A headrest post stands against a thin cross panel on a wheelchair stair climber. When the passenger's head presses back, the post loads the panel over a narrow strip. A piece on each side of the post is to spread that load.

Datum: the panel's lower edge and the post's centre line.
- Panel: 1.5 mm steel, 128 mm high, flat on its front face from 3 to 125 mm. Both edges are bent rearward.
- Post: 30 mm square steel tube with 4 mm corner radii, lying on the panel's front face.
- Load: 300 N rearward, 213 mm above the panel's upper edge.
- The piece is joined to both post and panel, and is in the passenger's view.

Needed: 300 a year, one for each side of 150 machines.

The head's push tips the post about the panel. Taking the flat's 122 mm as the lever, the upper edge is pressed with about 300 × (1 + 213 / 122) = 824 N and the lower edge is pulled with 524 N. The spread is needed most at the top.

So each wing is a tapered plate, 7 mm wide at the bottom and 25 mm at the top. A pair widens the post's hold on the panel from 30 mm to 79 mm at the upper edge.

It is 122 mm high, the whole flat of the panel, and stops where the bends begin. Its inner edge starts 14.5 mm from the post's centre, so it tucks 0.5 mm into the post's rounded corner and leaves no gap for the weld to bridge.

The material is 2 mm DC01, laser-cut and left flat, which welds easily to the thin panel. The outer corners are rounded 2 and 3 mm.

The model, in build123d:

```python
"""Post wing. x runs outward from the post's centre line; z is the machine's height, with the panel's lower edge at 961."""

import math
from build123d import *

PANEL_Z = (961, 1089)
PANEL_T = 1.5
MAST = 30
WING_W, WING_T = (7, 25), 2  # a tapered wing on each side of the post, at the panel's lower and upper edge


def outline(*corners):
    """A face through corners (x, y), or (x, y, radius) where they are rounded."""
    points, marks = [Vector(c[0], c[1]) for c in corners], []
    for k, corner in enumerate(corners):
        here = points[k]
        if len(corner) < 3:
            marks.append((here,))
            continue
        back, on = (points[k - 1] - here).normalized(), (points[(k + 1) % len(points)] - here).normalized()
        half, radius = math.acos(back.dot(on)) / 2, corner[2]
        reach = radius / math.tan(half)
        marks.append((here + back * reach, here + (back + on).normalized() * (radius / math.sin(half) - radius), here + on * reach))
    edges = []
    for mark, following in zip(marks, marks[1:] + marks[:1]):
        if len(mark) == 3:
            edges.append(Edge.make_three_point_arc(*mark))
        if (following[0] - mark[-1]).length > 1e-6:
            edges.append(Edge.make_line(mark[-1], following[0]))
    return Face(Wire(edges))


(low, top), side = PANEL_Z, MAST / 2 - 0.5  # it lies in against the post's round corner
with BuildPart() as wing:
    with BuildSketch(Plane.XZ):
        add(outline((side, low + 2 * PANEL_T), (side + WING_W[0], low + 2 * PANEL_T, 2), (side + WING_W[1], top - 2 * PANEL_T, 3), (side, top - 2 * PANEL_T)))
    extrude(amount=WING_T / 2, both=True)

result = wing.part
```
